This part covers a quadcopter's video unit and holds its camera. Coordinates start at the craft's centre on the ground, nose toward −y.
- Tray below: top at z 42.4, with M2 screws coming up at (±14.3, −17.7) and (±11.6, 22.9).
- Carbon plate under the tray: z 35.2 to 37.2, front edge at y −25.4 between the arms. The driver for its front frame screw, at (0, −22.8), comes down through the roof.
- Video unit: 33.5 mm square, centred at y 2.5, z 40.3 to 53.3, with M2 holes on a 25.5 mm square in corners stepped down to z 49.1. It gives off up to 10 W.
- All eight screws are M2x14 from below, seated at z 39.5 and threaded over the last 4.2 mm.
- Camera: 20 mm wide, two M2 holes a side, 16 mm apart, 2.5 mm deep. The upper pair sits at y −36, z 51.5. Its angle is set by hand from level to at least 35 degrees up.
- Antenna mount: sleeves round the rear screws, z 42.4 to 53.6, with a bore that widens upward from 4.2 to 4.4 mm. The antennas rise rearward.

It takes the knocks when the craft tips over. One per craft, 20,000 a year.

Roof, posts and camera cheeks in one piece need a mould, and PA6 takes knocks. Slides on both sides form the cheeks' holes and the openings in the side walls.

The camera turns on its upper screws. The lower ones run in arc slots of 16 mm radius whose ends stop the tilt at 0 and 40 degrees. The cheeks are 3.8 mm thick at the rim and 2.6 inside it. The heads sit 1.8 mm below the rim, so an M2x4 screw reaches 2 mm into the camera.

Four short posts end in the video unit's corners and four long ones on the tray. In all eight the 1.6 mm pilot starts at z 49.5, so one screw fits everywhere; below that the posts are bored 2.2 mm for the plain shank. The 2 mm shank ends at z 49.3, so a pilot that started level with the video unit's corners, at z 49.1, would be too narrow for its last 0.2 mm. Above the bore, 4.0 mm of thread holds.

The roof is 2 mm thick, with five windows, and the front walls have three rows of slots to let the heat out. Behind y 22.6 the roof rises at 9 degrees to clear the antennas. A hood joins the cheeks over the camera.

The model, in CadQuery:

```python
"""Cage."""

import cadquery as cq
from math import cos, radians, sin, tan

BASE = (True, True, False)
SIDES = (-1, 1)
M2_CLEAR = 2.2
M2_PILOT = 1.6
STRAP_T = 1.0
BATTERY_H = 16.5
PAD_T = 1.0
DUCT_Z = STRAP_T + BATTERY_H + PAD_T
DUCT_H = 5.5
DECK_Z = DUCT_Z + DUCT_H
PYLON = [(22.6, 33.5, 5.5, 2.2), (25.0, 30.4, 5.2, 2.5), (27.5, 27.7, 5.0, 2.7), (31.0, 26.0, 4.8, 2.8), (35.2, 25.2, 4.6, 2.8)]  # posts that carry the carbon plate; only the last height is used here, the plate's underside
PLATE_Z, PLATE_T = PYLON[-1][0], 2.0
PLATE_TOP = PLATE_Z + PLATE_T
BALL_H = 4.0
FRONT_POST, REAR_POST = (14.3, -17.7), (11.6, 22.9)
TRAY_POSTS = [(s * x, y) for x, y in (FRONT_POST, REAR_POST) for s in SIDES]
TRAY_T = 1.2
TRAY_FLOOR = 39.1
TRAY_DECK = PLATE_TOP + BALL_H
SEAM_Z = TRAY_DECK + TRAY_T
VIDEO_W, VIDEO_H, VIDEO_Y, STACK = 33.5, 13.0, 2.5, 25.5
VIDEO_Z = TRAY_FLOOR + TRAY_T
VIDEO_HOLES = [(a * STACK / 2, VIDEO_Y + b * STACK / 2) for a in SIDES for b in SIDES]
CORNER_H = 4.2
ROOF_Z, ROOF_T, ROOF_CHAMFER, TAIL_Y, TAIL_RISE = 53.6, 2.0, 0.6, 22.6, 9
ROOF_HALF = [(12.8, -27.9), (19.0, -19.9), (19.0, -12.4), (15.6, -8.8), (15.6, 13.0), (18.9, 16.6), (18.6, 20.0), (15.1, 21.7), (12.2, 26.2), (9.3, 31.8)]
DRIVER_NOTCH = [(2.0, -24.8), (3.2, -20.6)]  # over the front frame screw
WINDOW_HALVES = [[*DRIVER_NOTCH, (8.5, -20.6), (14.6, -13.7), (8.1, -8.4)], [(6.5, -5.3), (6.5, 9.3)], [(7.3, 12.3), (11.5, 16.4), (7.5, 21.4)]]
SIDE_WINDOW = [(9.6, -4.7), (12.4, -7.0), (12.4, 12.6), (9.6, 9.9)]
ROOM_HALF = [(9.0, -29.0), (9.0, -26.0), (12.5, -26.0), (17.6, -19.4), (17.6, -5.0)]
PILLAR = [(17.1, 16.7), (18.7, 16.9), (18.5, 19.9), (15.2, 21.4), (15.2, 19.7), (17.1, 19.7)]
LOUVRES, LOUVRE_H, LOUVRE_PITCH, LOUVRE_FROM, LOUVRE_TO, NOTCH_X = 3, 1.9, 3.3, -25.6, -15.0, 18.1
POST_D, PILOT_DEPTH = 4.2, 4.7
CORNER_Z = VIDEO_Z + VIDEO_H - CORNER_H
PILOT_Z = CORNER_Z + 0.4  # 0.2 mm above the end of the screws' plain shank
HOOD_Y, HOOD_Z, HOOD_RISE, HOOD_T = -46.0, 66.3, 9, 1.4
CHEEK_IN, CHEEK_OUT, CHEEK_DRAFT, POCKET_DEPTH, RIM_W = 10.0, 13.8, 0.6, 1.2, 2.2
CHEEK_BEVEL, HOOD_BEVEL, HEAD_SEAT_W, HEAD_SEAT_DEPTH = 1.2, 0.5, 4.4, 1.8
HOOD_HALF = [(CHEEK_OUT, -45.0), (CHEEK_OUT, -6.9), (12.6, -5.2), (5.6, 0.0)]  # across, and below the crown
HOOD_SHOULDER, HOOD_CROWN, HOOD_BACK, HOOD_BACK_LEAN, BROW_Y = 5.0, 5.2, -27.3, 20, -50.5
CHEEK = [(-26.6, 42.4), (-25.9, 42.4), (-25.9, 55.0), (-30.6, 68.0), (-49.8, 68.0), (-52.8, 61.0), (-55.8, 55.5), (-58.8, 39.8), (-46.5, 31.0), (-30.0, 30.4), (-27.2, 37.0)]
CHEEK_ROUND = 4.0
POCKET = [(-29.5, 37.5), (-29.5, 54.8), (-51.0, 58.0), (-53.6, 54.6), (-56.2, 40.8), (-45.8, 33.0), (-31.4, 32.5)]
HOOD_WINDOW_HALF = [(4.0, -41.3), (4.0, -34.0), (1.8, -31.8)]
GILLS, GILL_X, GILL_Y, GILL_PITCH, GILL_L, GILL_W, GILL_ANGLE = 3, 8.0, -33.4, 2.4, 3.2, 1.0, 40
PIVOT_Y = -36.0
PIVOT_Z = 51.5
CAMERA_HOLES = 16.0
TILT_MAX = 40


def both_halves(half):
    """The corners of an outline that is symmetric about x = 0."""
    return [*half, *[(-x, y) for x, y in reversed(half)]]


def prism(points, z, height):
    """A level outline at z, extruded upward, or downward if the height is negative."""
    return cq.Workplane("XY", origin=(0, 0, z)).polyline(points).close().extrude(height)


def across(points, half_width):
    """A side view (y, z), extruded to both sides of x = 0."""
    return cq.Workplane("YZ", origin=(-half_width, 0, 0)).polyline(points).close().extrude(2 * half_width)


def lean(height, angle):
    return height * tan(radians(angle))


def drafted(points, z, height, draft):
    """A prism with sharp corners that narrows away from z by the draft angle."""
    start = cq.Wire.makePolygon([cq.Vector(x, y, z) for x, y in points], close=True)
    end = start.offset2D(-lean(abs(height), draft), "intersection")[0].translate(cq.Vector(0, 0, height))
    return cq.Workplane(obj=cq.Solid.makeLoft([start, end], True))


def roof_line(z):
    """A face of the cage's roof from front to rear as (y, z); the tail rises over the antennas."""
    return [(-70, z), (TAIL_Y, z), (TAIL_Y + 30, z + lean(30, TAIL_RISE))]


def hood_prism(half):
    """A section (across, below the crown) drawn along the hood's rising crown."""
    way = cq.Vector(0, -1, tan(radians(HOOD_RISE)))
    start = cq.Vector(0, HOOD_Y, HOOD_Z) - way * 25
    section = cq.Wire.makePolygon([start + cq.Vector(x, 0, z) for x, z in both_halves(half)], close=True)
    return cq.Workplane(obj=cq.Solid.extrudeLinear(section, [], way * 55))


def hood_room():
    """The camera's room between the cheeks, open to the front and downward."""
    pivot = HOOD_Z - PIVOT_Z - lean(PIVOT_Y - HOOD_Y, HOOD_RISE)
    side = [(CHEEK_IN + lean(depth - pivot, CHEEK_DRAFT), -depth) for depth in (55, HOOD_SHOULDER)]
    back = [(HOOD_BACK - lean(z - ROOF_Z, HOOD_BACK_LEAN), z) for z in (0, 80)]
    return hood_prism([*side, (HOOD_CROWN, -HOOD_T)]).intersect(across([*back, (-90, 80), (-90, 0)], VIDEO_W))


def cage_room():
    """The room under the roof, inside the louvred walls."""
    return drafted(both_halves(ROOM_HALF), ROOF_Z, DECK_Z - ROOF_Z, -CHEEK_DRAFT)


def around_pivot(radius, angle):
    return (PIVOT_Y + radius * cos(radians(angle)), PIVOT_Z + radius * sin(radians(angle)))


def cheek_cuts():
    """The pocket, pivot hole and tilt slot of the +x cheek, each with a sunk seat for the screw's head."""
    pocket = cq.Sketch().polygon([*POCKET, POCKET[0]]).vertices().fillet(RIM_W)
    cuts = cq.Workplane("YZ", origin=(CHEEK_OUT, 0, 0)).placeSketch(pocket).extrude(-POCKET_DEPTH)
    first, last = 270 - TILT_MAX + 0.3, 270 - 0.3
    middle = (first + last) / 2
    for width, depth in ((HEAD_SEAT_W, HEAD_SEAT_DEPTH), (M2_CLEAR, CHEEK_OUT - CHEEK_IN + 1)):
        inner, outer = CAMERA_HOLES - width / 2, CAMERA_HOLES + width / 2
        hole = cq.Workplane("YZ", origin=(CHEEK_OUT, 0, 0)).moveTo(PIVOT_Y, PIVOT_Z).circle(width / 2).extrude(-depth)
        slot = (
            cq.Workplane("YZ", origin=(CHEEK_OUT, 0, 0))
            .moveTo(*around_pivot(inner, first))
            .threePointArc(around_pivot(inner, middle), around_pivot(inner, last))
            .tangentArcPoint(around_pivot(outer, last), relative=False)
            .threePointArc(around_pivot(outer, middle), around_pivot(outer, first))
            .tangentArcPoint(around_pivot(inner, first), relative=False)
            .close()
            .extrude(-depth)
        )
        cuts = cuts.union(hole).union(slot)
    return cuts


def hood():
    """The two cheeks and the hood over them as one block, with a window in the crown and three gills in each slope."""
    cheek = (
        cq.Sketch()
        .polygon([*CHEEK, CHEEK[0]])
        .vertices()
        .filter(lambda v: v.X < CHEEK[3][0] and v.Y < HOOD_Z or v.Y < CHEEK[-1][1])
        .fillet(CHEEK_ROUND)
    )
    brow = [(HOOD_HALF[-1][0], HOOD_Y), (CHEEK_IN + 1.2, BROW_Y - 1.3), (CHEEK_IN - 0.5, -70)]
    gills = cq.Sketch()
    for s in SIDES:
        gills = gills.push([(s * GILL_X, GILL_Y - k * GILL_PITCH) for k in range(GILLS)]).rect(GILL_L, GILL_W, angle=-s * GILL_ANGLE)
    return (
        cq.Workplane("YZ")
        .placeSketch(cheek)
        .extrude(CHEEK_OUT)
        .union(cq.Workplane("YZ").placeSketch(cheek).extrude(-CHEEK_OUT))
        .faces("<X or >X")
        .edges()
        .filter(lambda e: e.Center().y < CHEEK[-1][0] and e.BoundingBox().zmin < ROOF_Z or e.Center().y < CHEEK[4][0])
        .chamfer(CHEEK_BEVEL)
        .intersect(hood_prism(HOOD_HALF))
        .cut(prism(both_halves(brow), HOOD_Z + 3, -HOOD_SHOULDER - 2.2))
        .cut(prism(both_halves(HOOD_WINDOW_HALF), HOOD_Z + 2, ROOF_Z - HOOD_Z + 2))
        # The crown's front and rear edges and its window
        .faces(">Z")
        .edges()
        .filter(lambda e: abs(e.Center().x) < HOOD_HALF[-1][0] - 0.1)
        .chamfer(HOOD_BEVEL)
        .cut(cq.Workplane("XY", origin=(0, 0, HOOD_Z + 2)).placeSketch(gills).extrude(ROOF_Z - HOOD_Z + 2))
    )


def cage_posts():
    """Where the cage's posts end: in the corners of the video unit, and on the tray."""
    return [(x, y, CORNER_Z) for x, y in VIDEO_HOLES] + [(x, y, SEAM_Z) for x, y in TRAY_POSTS]


louvres = [ROOF_Z - LOUVRE_H - k * LOUVRE_PITCH for k in range(LOUVRES)]

# Roof with five chamfered windows
cage = prism(both_halves(ROOF_HALF), ROOF_Z, 3 * ROOF_T)
for window in [*map(both_halves, WINDOW_HALVES), SIDE_WINDOW, [(-x, y) for x, y in SIDE_WINDOW]]:
    cage = cage.cut(prism(window, ROOF_Z, 3 * ROOF_T))
cage = (
    cage.intersect(across([*roof_line(ROOF_Z), *reversed(roof_line(ROOF_Z + ROOF_T))], VIDEO_W))
    .edges()
    .filter(lambda e: min(v.Z for v in e.Vertices()) > ROOF_Z + ROOF_T - 0.01 and abs(e.Center().y - TAIL_Y) > 0.01)
    .chamfer(ROOF_CHAMFER)
)

# Louvred front walls
walls = prism(both_halves(ROOF_HALF[:4]), SEAM_Z, ROOF_Z - SEAM_Z).cut(
    cq.Workplane("XY")
    .pushPoints([(0, (LOUVRE_FROM + LOUVRE_TO) / 2, z) for z in louvres])
    .box(2 * VIDEO_W, LOUVRE_TO - LOUVRE_FROM, LOUVRE_H, centered=BASE)
)
cuts = cheek_cuts()
cage = cage.union(walls).union(hood()).cut(cage_room()).cut(hood_room()).cut(cuts).cut(cuts.mirror("YZ"))

# Notched pillars at the rear corners of the video unit
pillar = drafted(PILLAR, ROOF_Z, SEAM_Z - ROOF_Z, CHEEK_DRAFT).cut(
    cq.Workplane("XY")
    .pushPoints([(NOTCH_X + 1, PILLAR[2][1], z) for z in louvres])
    .box(2, 8, LOUVRE_H, centered=BASE)
)
cage = cage.union(pillar).union(pillar.mirror("YZ"))

# Posts for the eight screws: a clear hole for the plain shank, then a pilot for the thread
for x, y, z in cage_posts():
    height = ROOF_Z - z + (0.8 if y > TAIL_Y else 0)
    post = cq.Solid.makeCone(POST_D / 2, POST_D / 2 + lean(height, CHEEK_DRAFT), height, cq.Vector(x, y, z))
    pilot = cq.Solid.makeCone(*(M2_PILOT / 2 + s * lean(PILOT_DEPTH / 2, CHEEK_DRAFT) for s in (1, -1)), PILOT_DEPTH, cq.Vector(x, y, PILOT_Z))
    clear = cq.Solid.makeCone(M2_CLEAR / 2 + lean(PILOT_Z - z, CHEEK_DRAFT), M2_CLEAR / 2, PILOT_Z - z, cq.Vector(x, y, z))
    cage = cage.union(cq.Workplane(obj=post)).cut(cq.Workplane(obj=pilot)).cut(cq.Workplane(obj=clear))

result = cage
```
